A self-driving carrier feels its way with a rubber safety edge and two distance sensors. They need a common beam across its front. The datum is the middle of the beam's front face.

- Safety edge: 750 long, 25 high, centred 16 below; M5 screws from behind at 90, 270 and 360 to each side. Its leads leave backward at 245 to each side, 15 below.
- Sensors: 22 mm threaded necks reaching 26 behind the face, heads 27 mm across, at 245 to each side and 10 above.
- Two 30 mm square arms meet the back, 200 to each side, at mid height.
- A scanner behind starts 38 back and looks out from 49 below.
- Load: 1 kN in any direction, anywhere along the length, from a docking touch or a person's foot.
- Outdoors. 150 a year.

Pushed back at its tip, the beam is a cantilever from the arm: 1 kN x 160 mm = 160 N m. A channel folded from 2 mm sheet, 60 high with 30 mm flanges, has about 940 mm³ of section modulus, so a push at mid height gives about 170 MPa, which S235 would bear with its 235. But a push lands on the safety edge, which stands 30 proud and 16 below the middle, and so it twists the channel too. The lower flange, 29 below, then takes (29 + 16) / 58 = 78% of it: 124 N m on half the section, 470 mm³, or about 265 MPa. In S235 the beam would yield at the arm, 13% over, so the sheet is 2 mm S355MC, which bears 355. A foot on the edge also twists the channel, which is still to be tested.

Laser and press brake make it in one piece; at this volume a rolled section would not repay its tools. The flanges point backward. They shelter the sensors' 26 mm necks and still end 8 mm short of the scanner. The lower one lies 30 below the middle, out of the scanner's view.

Sixty millimetres of height takes the edge and the sensor heads one above the other. They touch, though: their half heights, 12.5 and 13.5, fill the 26 between their centres. The brief fixes these heights and sizes, so no beam can part the two, and the choice is the lead engineer's. Sensors at 11 above the middle would leave a gap of 1 mm, and the web has room for them: their heads would end at 24.5, and the fold begins at 26. Until that is settled, the holes stay at the 10 asked for. The web has two 22.4 mm holes for sensors, two 12 mm holes for grommets and leads, and six 5.5 mm holes for the edge's screws. The arms are welded to the back of the web.

The part in CadQuery (millimetres):

```python
"""Bumper beam. From the middle of its front face, x runs along it, y up and z backward; BUMPER_Z, SONAR_Z and EDGE_Z are heights over the ground."""

import cadquery as cq

SHEET = 2  # S355MC: S235 would yield at the arms
BUMPER_Z = 255
BUMPER_L = 750
BUMPER_H = 60
SONAR_X = 245
SONAR_Z = 265
EDGE_Z = 239
EDGE_SCREW_X = (-360, -270, -90, 90, 270, 360)
PANEL_D = 22
CLEAR = {3: 3.4, 4: 4.5, 5: 5.5, 6: 6.6, 8: 9, 10: 11, 12: 13.5, 16: 16.5, PANEL_D: 22.4}
CABLE_HOLE = 12


def channel(width, deep, t, length):
    """A folded channel along x with its web on z = 0 and inside radius t."""
    inside = (
        cq.Workplane("XY", origin=(0, 0, t))
        .box(length, width - 2 * t, deep, centered=(True, True, False))
        .edges("|X and <Z")
        .fillet(t)
    )
    return (
        cq.Workplane("XY")
        .box(length, width, deep, centered=(True, True, False))
        .edges("|X and <Z")
        .fillet(2 * t)
        .cut(inside)
    )


result = (
    channel(BUMPER_H, 30, SHEET, BUMPER_L)
    .pushPoints([(s * SONAR_X, SONAR_Z - BUMPER_Z) for s in (-1, 1)])
    .circle(CLEAR[PANEL_D] / 2)
    .cutBlind(SHEET)
    .pushPoints([(s * SONAR_X, EDGE_Z + 1 - BUMPER_Z) for s in (-1, 1)])
    .circle(CABLE_HOLE / 2)
    .cutBlind(SHEET)
    .pushPoints([(x, EDGE_Z - BUMPER_Z) for x in EDGE_SCREW_X])
    .circle(CLEAR[5] / 2)
    .cutBlind(SHEET)
)
```
